- One stands at each side of a brick-built robot car and holds an arm above the frame.
- Datum: the front lower pin's axis, where it crosses the frame's side face.
- Frame side: two level 4.8 mm pins, at 0 and 8 mm to the rear.
- Arm side, on the opposite face: two level pins 32 mm higher, at 8 and 16 mm to the rear.
- Frame and arm faces are 8.2 mm apart; the part fits between them.
- A servo's case lies under the lower pins, with its top 4.05 mm below their axes.
- Every pin stands 8 mm out of its neighbour's face. It has a 5.9 mm collar on the first 0.9 mm, four ribs 4.92 mm across that grip the bore, and on the last 0.65 mm a 5.3 mm lip that must catch behind an edge.
- Worst load: the car is lifted by one arm, which puts 50 N mm of sideways bending into the part.
- Children build with it again in other models, on an 8 mm grid, so holes facing front and rear are useful.
- Indoor use; 40,000 a year.

Two pairs of pins, one above the other and a grid step apart, suggest an H on its side: two level bars of three holes, 32 mm apart, joined by a stem. Three holes a bar cover both pairs and let the same piece serve either side of the car.

The part is 7.8 mm thick, which leaves 0.2 mm each to frame and arm. Its bars are 7.4 mm high, which leaves 0.35 mm over the servo. The stem is 7.8 mm wide and has three more holes that run front to rear. Through one of these, the 50 N mm gives only about 1 MPa, so ABS is ample.

Injection moulding gives the hole sizes that the pins' grip depends on. The mould parts in the middle of the thickness, and two slides form the stem's holes and pockets. The stem's pockets are 6 mm deep and come from its two faces on alternate sides, which thins it and still leaves material across its width.

CAD program (CadQuery, mm):

```python
"""Upright: x to the rear, y up, z across the car. The origin is the part's middle: 8 mm behind the brief's datum, 16 mm above it and 4.1 mm out from the frame's face."""

from math import radians, tan
import cadquery as cq

PITCH = 8.0
BEAM_W, BEAM_T = 7.4, 7.8
HOLE_D, RECESS_D, RECESS_FLOOR_D, RECESS_H = 4.85, 6.2, 6.0, 0.8
RING_D, POCKET_H, POCKET_R = 7.0, 3.0, 0.25
POCKET_W = 5.2  # leaves a wall of 1.1 beside the bars' pockets and 1.3 beside the stem's, or 1.0 at its sunk panels
DEEP_RING_D, DEEP_H, WAIST = 6.7, 6.0, 0.7
LEAD_IN, EDGE_R = 0.2, 0.25
DRAFT = 0.6
SLOPE = tan(radians(DRAFT))
UPRIGHT_SPAN = 4 * PITCH
CORE_OUT, CORE_OUT_AT = (2.2, 3.0), (1.6, 10.6)
PANEL, PANEL_H = (2.2, 13.6), 0.3


def zigzag(xs, ring_d=None):
    """Between holes along x, a field on each side in turn: whole, or without the rings round the holes."""
    inner = WAIST if ring_d else -WAIST
    spots = [(x + PITCH / 2, (-1) ** k * (POCKET_W / 2 + inner) / 2) for k, x in enumerate(xs[:-1])]
    sketch = cq.Sketch().push(spots).rect(PITCH * 0.7, POCKET_W / 2 - inner).reset()
    if ring_d:
        sketch = sketch.push([(x, 0) for x in xs]).circle(ring_d / 2, mode="s").reset()
    return sketch


def sink(part, sketch, face, depth, taper=DRAFT):
    """A pocket from the plane of a face."""
    return part.cut(cq.Workplane(face).placeSketch(sketch).extrude(-depth, taper=taper))


def both_faces(x_dir, normal):
    """The two faces of a beam, each looking outward."""
    out = cq.Vector(*normal)
    return [cq.Plane(origin=n * (BEAM_T / 2), xDir=x_dir, normal=n) for n in (out, out * -1)]


def pin_hole():
    """Brick pin hole: a drafted bore with a lead-in, and a recess for the pin's collar or lip at both mouths."""
    top, floor, r = BEAM_T / 2, BEAM_T / 2 - RECESS_H, HOLE_D / 2
    bore = r + (floor - LEAD_IN) * SLOPE
    mouth = [(bore, floor - LEAD_IN), (bore + LEAD_IN, floor), (RECESS_FLOOR_D / 2, floor), (RECESS_D / 2, top), (RECESS_D / 2, top + 0.1), (0, top + 0.1)]
    far = [*[(x, -z) for x, z in reversed(mouth)], (r, 0)]
    return cq.Workplane("XZ").polyline([*far, *mouth]).close().revolve(360, (0, 0, 0), (0, 1, 0)).val()


def pin_holes(part, spots, plane):
    hole = pin_hole()
    return part.cut(cq.Workplane(plane).pushPoints(spots).eachpoint(lambda loc: hole.moved(loc), True))


def row(count):
    return [(k - (count - 1) / 2) * PITCH for k in range(count)]


bars = [(0, -UPRIGHT_SPAN / 2), (0, UPRIGHT_SPAN / 2)]
holes = [(x, y) for x in row(3) for _, y in bars]

# Drafted both ways from the middle of its thickness, with the edges of both faces blended.
side, end = BEAM_T / 2, PITCH + BEAM_W / 2
middle = UPRIGHT_SPAN / 2
inside, outside = middle - BEAM_W / 2, middle + BEAM_W / 2
upper = (
    cq.Workplane("XY")
    .moveTo(-PITCH, -outside)
    .lineTo(PITCH, -outside)
    .threePointArc((end, -middle), (PITCH, -inside))
    .lineTo(side, -inside)
    .lineTo(side, inside)
    .lineTo(PITCH, inside)
    .threePointArc((end, middle), (PITCH, outside))
    .lineTo(-PITCH, outside)
    .threePointArc((-end, middle), (-PITCH, inside))
    .lineTo(-side, inside)
    .lineTo(-side, -inside)
    .lineTo(-PITCH, -inside)
    .threePointArc((-end, -middle), (-PITCH, -outside))
    .close()
    .extrude(BEAM_T / 2, taper=DRAFT)
)
lower = (
    cq.Workplane("XY")
    .pushPoints(bars)
    .slot2D(2 * PITCH + BEAM_W, BEAM_W)
    .extrude(BEAM_T / 2, taper=DRAFT)
    .union(cq.Workplane("XY").rect(BEAM_T, UPRIGHT_SPAN).extrude(BEAM_T / 2, taper=DRAFT))
    .mirror("XY")
)
upright = upper.union(lower).faces("<Z or >Z").edges().fillet(EDGE_R)

upright = pin_holes(upright, holes, "XY")
upright = pin_holes(upright, [(y, 0) for y in row(3)], "YZ")

# Deep pockets from each face in turn, in a shallow field that links the recesses.
for face in both_faces((0, 1, 0), (1, 0, 0)):
    upright = sink(upright, zigzag(row(3)), face, RECESS_H, 0)
    upright = sink(upright, zigzag(row(3), DEEP_RING_D), face, DEEP_H)

# The hourglass pockets between neighbouring holes.
waists = (
    cq.Sketch()
    .push([(x + PITCH / 2, y) for x, y in holes if (x + PITCH, y) in holes])
    .rect(PITCH / 2, POCKET_W)
    .reset()
    .push(holes)
    .circle(RING_D / 2, mode="s")
    .reset()
    .vertices()
    .fillet(POCKET_R)
    .reset()
)
core_outs = cq.Sketch().rarray(2 * CORE_OUT_AT[0], 2 * CORE_OUT_AT[1], 2, 2).rect(*CORE_OUT).reset()
panel = cq.Sketch().rect(*PANEL)
for face in both_faces((1, 0, 0), (0, 0, 1)):
    upright = sink(upright, waists, face, POCKET_H)
    upright = sink(upright, core_outs, face, RECESS_H, 0)
    upright = sink(upright, panel, face, PANEL_H, 0)

result = upright
```
